- A sensor head tilts between two arms. This one is not driven: it hangs on a bearing and must not strain the driven side.
- Datum: the tilt axis, and the arm's inner face; y runs fore and aft, z up with the head level.
- Bearing: 20 × 32 × 7 mm on a fixed trunnion, lying 0.4 to 7.4 mm outward from the inner face.
- The fixed joint block ends 2 mm inside the arm. Its upper corners reach 60.1 mm from the axis, and the head must swing past them.
- Head plate: rests on the arm, with M4 screws from above at y = −24, 0 and 24 mm, 4 mm outward from the inner face.
- A junction box sits on the outer face, with 4.5 mm holes at (y, z) = (±17, −17) and (0, 21.5).
- Load up to 80 N, outdoors.
- One a year.

The bearing has to slide in this arm, so that small errors in width don't load the driven side. Its bore is 32.02 mm, a free fit on the 32 mm ring. The 7.9 mm plate covers the ring's full 7 mm width.

The outline is laser cut from 6061: a 32 mm radius round the axis, running up into a 64 mm wide flat. The top edge stands 61 mm above the axis, which takes the head plate 0.9 mm clear of the block's upper corners.

The bore is finished on the mill, because a laser edge is no bearing seat. Three M4 threads go through the plate for the junction box, and the nearest leaves 3.5 mm of metal to the bore. Three more M4 threads, 11 mm deep, enter the top edge. At 80 N, stress plays no part; bearing width and edge threads set the thickness. The arm is painted with its bore and threads masked, because a coat of even 0.05 mm in the bore would use up the 0.02 mm of play and stop the bearing from sliding.

The part in build123d (millimetres):

```python
"""Idler arm, lying on its inner face (z = 0), with the tilt axis along z through the origin.

x runs fore and aft (the brief's y), y is up (the brief's z), and z points outward.
"""

import math
from functools import cache
from build123d import *

STOUT = 7.94
PITCH = {2.5: 0.45, 3: 0.5, 4: 0.7, 5: 0.8, 6: 1, 8: 1.25, 16: 2}
SLIP_FIT = 0.02


def grid(us, vs):
    return [(u, v) for u in us for v in vs]


def both(u):
    return (-u, u)


FRONT_RACE = (20, 32, 7)
YOKE_R = 32
YOKE_TOP = 61
YOKE_BOLTS = (-24, 0, 24)
YOKE_TAP = 11
BOX_BOLTS = grid(both(17), [-17]) + [(0, 21.5)]
CUT = Mode.SUBTRACT


def boss(d, low, high, points=((0, 0),), plane=Plane.XY, mode=Mode.ADD):
    with Locations(*[plane.location * Pos(u, v, (low + high) / 2) for u, v in points]):
        Cylinder(d / 2, high - low, mode=mode)


def drill(plane, points, d, depth):
    boss(d, -depth, 0, points, plane, CUT)


def blind(plane, points, d, depth, core, deeper):
    """A thread or reamed seat, with its drilled hole and the drill's point below it."""
    drill(plane, points, d, depth)
    drill(plane, points, core, depth + deeper)
    with Locations(*[plane.location * Pos(u, v, -depth - deeper) * Rot(180, 0, 0) for u, v in points]):
        Cone(core / 2, 0, 0.3 * core, align=(Align.CENTER, Align.CENTER, Align.MIN), mode=CUT)


def tapped(plane, points, d, depth):
    blind(plane, points, d, depth, d - PITCH[d], 3 * PITCH[d])


def shape(points, plane=Plane.XY):
    """A polygon; a third number rounds that corner."""
    flat = [p[:2] for p in points]
    turning = sum(a[0] * b[1] - a[1] * b[0] for a, b in zip(flat, flat[1:] + flat[:1]))
    with BuildSketch(plane) as face:
        Polygon(*(flat if turning > 0 else flat[::-1]), align=None)
        for u, v, r in (p for p in points if len(p) > 2):
            fillet(face.vertices().sort_by_distance((u, v, 0))[0], r)
    return face.sketch


def chamfered(points):
    """The corners of a turned profile; a third number breaks that corner."""
    out = []
    for before, here, after in zip(points[-1:] + points, points, points[1:] + points[:1]):
        for other in (before, after) if len(here) > 2 else (None,):
            share = here[2] / math.dist(here[:2], other[:2]) if other else 0
            out.append(tuple(a + (b - a) * share for a, b in zip(here[:2], other or here)))
    return out


def turned(points, mode=Mode.ADD, arc=360):
    revolve(shape(chamfered(points), Plane.XZ), Axis.Z, arc, mode=mode)


YOKE_EDGE = Plane((0, YOKE_TOP, STOUT / 2), (1, 0, 0), (0, 1, 0))


def yoke_arm(bore, points, d):
    with BuildPart() as arm:
        with BuildSketch():
            Circle(YOKE_R)
            Rectangle(2 * YOKE_R, YOKE_TOP, align=(Align.CENTER, Align.MIN))
        extrude(amount=STOUT)
        turned([(0, 0), (bore / 2 + 0.4, 0), (bore / 2, 0.4), (bore / 2, STOUT), (0, STOUT)], CUT)
        drill(Plane.XY.offset(STOUT), points, d, STOUT)
        tapped(YOKE_EDGE, grid(YOKE_BOLTS, [0]), 4, YOKE_TAP)
    return arm.part


@cache
def make_idler_arm():  # the trunnion's bearing floats in it
    return yoke_arm(FRONT_RACE[1] + SLIP_FIT, BOX_BOLTS, 4)


result = make_idler_arm()
```
